One side of an arm that lifts a camera head into a model aeroplane, this part is the one that the servo drives, 0 to 70° up. All positions are from the hinge axis, x rearward. A servo horn lies on its inner face, with a 6 mm hub on the axis and M2 screws at x = ±7. A cross plate joins at x = 23.8 by two tabs, 2.8 × 2.4 mm, 4.6 mm above and below an M2 screw at height 12.3. A level deck joins at height 0.4, with M2 screws at x = 38.6 and 58.8 and a like tab 4.6 mm to each side of both. The base's top is 8 mm below the axis and its underside 10.4 mm; the base is notched ahead of x = 3.5 and solid from there to x = 29. Lowered, the arm must rest on it rather than on the gears, with about 5 N over two sides. The servo stalls at 0.18 N m; 300 a year.

The horn's two screws pass on the torque: 0.18/0.014 = 13 N each, or 2.7 MPa on a 2 mm screw in 2.4 mm sheet. Laser-cut ABS bears that easily and needs no tool at 300 a year.

The outline follows the holes. It leaves 1.8 mm beyond the front horn screw, above the cross plate's upper slot and behind the last deck slot. The top slopes down from the cross plate to the tail, since the deck needs little height there.

The lower edge runs 3.3 mm above the base. Only a foot at x = 13 to 21.5 reaches down to it, so the arm lands in one known place.

Raised, the nose turns downward past the base's top. A 4 mm radius on its lower corner keeps the sweep to 10.0 mm, and at 70° the nose stops 0.5 mm above the base's underside. The 6.2 mm hub hole centres the plate on the horn.

The part in OpenSCAD (millimetres):

```openscad
// Near arm plate.

$fn = 96;

SHEET = 2.4;  // 3/32 inch haircell ABS
PLAY = 0.2;  // of a tab in its slot
TAB = 2.8;
TAB_PITCH = 9.2;
M2_CLEAR = 2.2;
PAN_X = 54.5;
HUB = 6;
HORN_HOLES = [-7, 7];
HORN_CLEAR = 2.4;
ARM_NOSE = -10;
ARM_TAIL = 66.7;
ARM_EDGE = -4.7;
NOSE_ROUND = 4;  // keeps the noses above the base's underside, and off the belly, when the arm is up
BASE_TOP = -8;  // the feet land here
ARM_OUTLINE = [  // x, z, radius
    [ARM_NOSE, ARM_EDGE, NOSE_ROUND], [12, ARM_EDGE, 0.5], [13, BASE_TOP, 0.5], [21.5, BASE_TOP, 0.5], [23, ARM_EDGE, 1],
    [ARM_TAIL, ARM_EDGE, 2.5], [ARM_TAIL, 3, 2.5], [27, 20.2, 2], [21.2, 20.2, 2], [-3.6, 4.7, 2], [ARM_NOSE, 3.8, 3.5]];
CROSS_X = 23.8;
CROSS_Z = 12.3;
DECK_Z = 0.4;  // middle of the sheet
DECK_SCREWS = [-15.9, 4.3];  // from the pan axis


function xy(c) = [c[0], c[1]];

// The arc that rounds a corner, between its neighbours.
function corner_arc(before, corner, after, radius) =
    let (
        a = corner - before,
        b = after - corner,
        heading = atan2(a[1], a[0]),
        turn = atan2(cross(a, b), a * b),
        side = sign(turn),
        start = corner - a / norm(a) * radius * tan(abs(turn) / 2),
        centre = start + side * radius * [-sin(heading), cos(heading)],
        steps = max(2, ceil($fn * abs(turn) / 360))
    )
    [for (i = [0 : steps])
        let (angle = heading + turn * i / steps)
        centre + side * radius * [sin(angle), -cos(angle)]];

// A polygon through [x, y, radius] corners, counterclockwise.
module rounded(corners) {
    n = len(corners);
    polygon([
        for (i = [0 : n - 1])
            each corner_arc(xy(corners[(i + n - 1) % n]), xy(corners[i]), xy(corners[(i + 1) % n]), corners[i][2])
    ]);
}

// The slot for a tab of that width, along x.
module slot(width) {
    square([width + PLAY, SHEET + PLAY], center = true);
}

// A side plate's share of a joint along x: two slots and the screw's hole.
module joint_holes(pitch = TAB_PITCH) {
    circle(d = M2_CLEAR);
    for (x = [-pitch / 2, pitch / 2])
        translate([x, 0]) slot(TAB);
}

// The seat of a horn along x: its hub and its screws.
module horn_holes(holes) {
    circle(d = HUB + PLAY);
    for (x = holes)
        translate([x, 0]) circle(d = HORN_CLEAR);
}

module arm_side() {
    difference() {
        rounded(ARM_OUTLINE);
        translate([CROSS_X, CROSS_Z]) rotate(90) joint_holes();
        for (x = DECK_SCREWS)
            translate([PAN_X + x, DECK_Z]) joint_holes();
    }
}

linear_extrude(height = SHEET)
    difference() {
        arm_side();
        horn_holes(HORN_HOLES);
    }
```
